Needed: 100,000 a year, for hard water up to 60 °C.

- Forms all the sprays of a shower head and keeps their chambers apart. Scale must rub off.
- Datum: centre of the head's rim; z forward. Head outline 130 wide, corners of radius 41 about ±23/±23.
- Faceplate: floor z −5.1 to −3.3, slot 103.1 × 6.5 at the centre. Holes, 0.1 over these tip diameters, mirrored into quarters: rows y 9 to 45 every 6, x every 11 from 5.5 and 0 in turn, 4.5/4.5/4/3.4, 4.5/4.5/4/3.4/2.8, 4.5/4/3.4/2.8, 5.4/4/5.4/3.4/5.4, 4/3.4/3.4/2.8, 4/3.4/3.4/2.8, 3.4/2.8; then 2.8 at 50.7/9, 50.4/21, 48/33, 44/39, 38/44.6, 30.7/48.5, 26.3/43.8, 22/50.1, 11/51.1, 0/51.4. The 5.4 holes are massage jets.
- Channel plate: 1.4 mm walls end at z −6.7, centred 11 inside the outline, 4.2 either side of y 0, and at radius 2.8 round jets, 1.95 round posts.
- Posts: 2.4 mm at mirrored 0/6.6, 22/6.6, 44/6.6, 11/21, 33/21, 5.5/39, 27.5/39.

Scale cracks off a surface that bends, and the same piece has to seal, so it is liquid silicone of 50 Shore A, moulded in one. The parting line runs round the sheet's edge, away from the seals.

The sheet is 1.2 mm thick. Beads 0.8 mm high and 1 mm wide follow the channel plate's walls. Free, sheet and bead measure 2.0 mm; the plates leave 1.6 mm, which gives 20% of squeeze. The beads are narrower than the walls, so a small shift does no harm.

The tips end at z −2.5, 0.8 mm above the faceplate's floor. Rain bores taper from 1.6 mm at the back to 0.6 mm just behind the exit, and jets from 2.8 to 1.4 mm; tapered core pins draw out easily. A short flare ends each bore.

The centre bar carries 33 slots of 1.6 × 0.6 mm at 3 mm pitch, fed by a groove along its back, for a sheet 97.6 mm wide.

The model, in FreeCAD:

```python
"""Nozzle mat."""

import math
import FreeCAD as App
import Part
from FreeCAD import Vector

CORNER_AT, CORNER_R, SIDE_ANGLE = 23, 41, 4.7  # a rounded square of 130 with slightly bowed sides
SIDE_R = CORNER_R + CORNER_AT / math.sin(math.radians(SIDE_ANGLE))
SIDE_CENTRE = CORNER_AT - CORNER_AT / math.tan(math.radians(SIDE_ANGLE))
FACE_T = 1.8
DISH = -3.3
TIP = -2.5
MAT_TOP = DISH - FACE_T
MAT_T = 1.2
MAT_INSET = 9
BEAD_H = 0.8
BEAD_W = 1
BEAD_INSET, TROUGH_W, CUP_R = 11, 8.4, 2.8  # middle lines of the sealing beads
RIB = 1.4
COLUMN, ROW, FIRST_ROW = 11, 6, 9
TIP_ROWS = [(4.5, 4.5, 4, 3.4), (4.5, 4.5, 4, 3.4, 2.8), (4.5, 4, 3.4, 2.8), (5.4, 4, 5.4, 3.4, 5.4), (4, 3.4, 3.4, 2.8), (4, 3.4, 3.4, 2.8), (3.4, 2.8)]
RING_TIPS = [(50.7, 9), (50.4, 21), (48, 33), (44, 39), (38, 44.6), (30.7, 48.5), (26.3, 43.8), (22, 50.1), (11, 51.1), (0, 51.4)]
SMALL_TIP, JET_TIP = 2.8, 5.4
RAIN_BORE, JET_BORE = 0.6, 1.4
BAR_L, BAR_W, BAR_R = 103, 6.4, 2.4
BLADE_HOLES, BLADE_PITCH, BLADE_HOLE = 33, 3, (1.6, 0.6)


def quartered(points):
    return sorted({(a * x, b * y, *rest) for x, y, *rest in points for a in (1, -1) for b in (1, -1)})


TIPS = quartered([((i + (k + 1) % 2 / 2) * COLUMN, FIRST_ROW + k * ROW, d) for k, row in enumerate(TIP_ROWS) for i, d in enumerate(row)] + [(x, y, SMALL_TIP) for x, y in RING_TIPS])
JETS = [(x, y) for x, y, d in TIPS if d == JET_TIP]
POST_D, TROUGH_POST_Y = 2.4, 6.6
POSTS = quartered([(i * COLUMN, TROUGH_POST_Y) for i in (0, 2, 4)] + [(i * COLUMN, FIRST_ROW + k * ROW) for i, k in ((1, 2), (3, 2), (0.5, 5), (2.5, 5))])


def outline(inset, z, height):
    """The head from the front."""
    c, r = CORNER_AT, CORNER_R - inset
    near = c + r * math.sin(math.radians(SIDE_ANGLE))
    far = c + r * math.cos(math.radians(SIDE_ANGLE))
    corner = c + r * math.sqrt(0.5)
    side = SIDE_CENTRE + SIDE_R - inset
    points = [
        Vector(x, y, z)
        for x, y in (
            (far, -near), (side, 0),
            (far, near), (corner, corner),
            (near, far), (0, side),
            (-near, far), (-corner, corner),
            (-far, near), (-side, 0),
            (-far, -near), (-corner, -corner),
            (-near, -far), (0, -side),
            (near, -far), (corner, -corner),
            (far, -near),
        )
    ]
    arcs = [Part.Arc(*points[i:i + 3]).toShape() for i in range(0, 16, 2)]
    return Part.Face(Part.Wire(arcs)).extrude(Vector(0, 0, height))


def block(length, width, z, height):
    return Part.makeBox(length, width, height, Vector(-length / 2, -width / 2, z))


def rounded_block(length, width, z, height, radius):
    box = block(length, width, z, height)
    return box.makeFillet(radius, [e for e in box.Edges if abs(e.Curve.Direction.z) > 0.9])


def slot(length, width, z, height):
    s, r = (length - width) / 2, width / 2
    wire = Part.Wire([
        Part.LineSegment(Vector(-s, -r, z), Vector(s, -r, z)).toShape(),
        Part.Arc(Vector(s, -r, z), Vector(s + r, 0, z), Vector(s, r, z)).toShape(),
        Part.LineSegment(Vector(s, r, z), Vector(-s, r, z)).toShape(),
        Part.Arc(Vector(-s, r, z), Vector(-s - r, 0, z), Vector(-s, -r, z)).toShape(),
    ])
    return Part.Face(wire).extrude(Vector(0, 0, height))


def discs(places, r, z, height):
    return [Part.makeCylinder(r, height, Vector(x, y, z)) for x, y in places]


def throat(d):
    """The level at which a nozzle's bore is narrowest."""
    return TIP - (0.7 if d == JET_TIP else 0.15)


def nozzle(d):
    """A soft tip on the mat, and its bore."""
    bore, entry = (JET_BORE / 2, 1.4) if d == JET_TIP else (RAIN_BORE / 2, 0.8)
    tip = Part.makeCylinder(d / 2, TIP - MAT_TOP, Vector(0, 0, MAT_TOP))
    tip = tip.makeFillet(0.35, [e for e in tip.Edges if e.CenterOfMass.z > TIP - 0.01])
    bottom, neck = MAT_TOP - MAT_T, throat(d)
    hole = Part.makeCone(entry, bore, neck - bottom, Vector(0, 0, bottom))
    hole = hole.fuse(Part.makeCone(bore, bore + TIP - neck, TIP - neck, Vector(0, 0, neck)))
    return tip, hole


def partitions(width):
    """The bands along which the mat is sealed: rim, trough, jet cups and post sockets."""
    half = width / 2
    z = MAT_TOP - MAT_T - BEAD_H
    trough = rounded_block(BAR_L + RIB - width, TROUGH_W - width, z, BEAD_H, 2)
    bands = (
        outline(BEAD_INSET - half, z, BEAD_H)
        .cut(outline(BEAD_INSET + half, z, BEAD_H))
        .fuse(block(2 * (SIDE_CENTRE + SIDE_R - BEAD_INSET), TROUGH_W + width, z, BEAD_H))
        .cut(trough)
    )
    for places, r in ((JETS, CUP_R), (POSTS, (POST_D + RIB) / 2 + 0.05)):
        bands = bands.fuse(discs(places, r + half, z, BEAD_H))
        bands = bands.cut(discs(places, r - half, z, BEAD_H))
    return bands.removeSplitter()


nozzles = {d: nozzle(d) for d in {tip[2] for tip in TIPS}}
tips = [nozzles[d][0].translated(Vector(x, y, 0)) for x, y, d in TIPS]
bores = [nozzles[d][1].translated(Vector(x, y, 0)) for x, y, d in TIPS]

mat = outline(MAT_INSET, MAT_TOP - MAT_T, MAT_T).cut(discs(POSTS, POST_D / 2 + 0.05, MAT_TOP - MAT_T, MAT_T))
mat = mat.fuse(partitions(BEAD_W))  # sealing beads, drawn free
mat = mat.fuse(rounded_block(BAR_L, BAR_W, MAT_TOP, FACE_T + 0.1, BAR_R))  # blade bar
mat = mat.cut(slot(BAR_L - 3, 2.6, MAT_TOP - MAT_T, FACE_T))
blade_hole = slot(*BLADE_HOLE, MAT_TOP, FACE_T + 1)
mat = mat.cut([blade_hole.translated(Vector((i - (BLADE_HOLES - 1) / 2) * BLADE_PITCH, 0, 0)) for i in range(BLADE_HOLES)])
mat = mat.fuse(tips).cut(bores)

result = mat.removeSplitter()
Part.show(result)
```
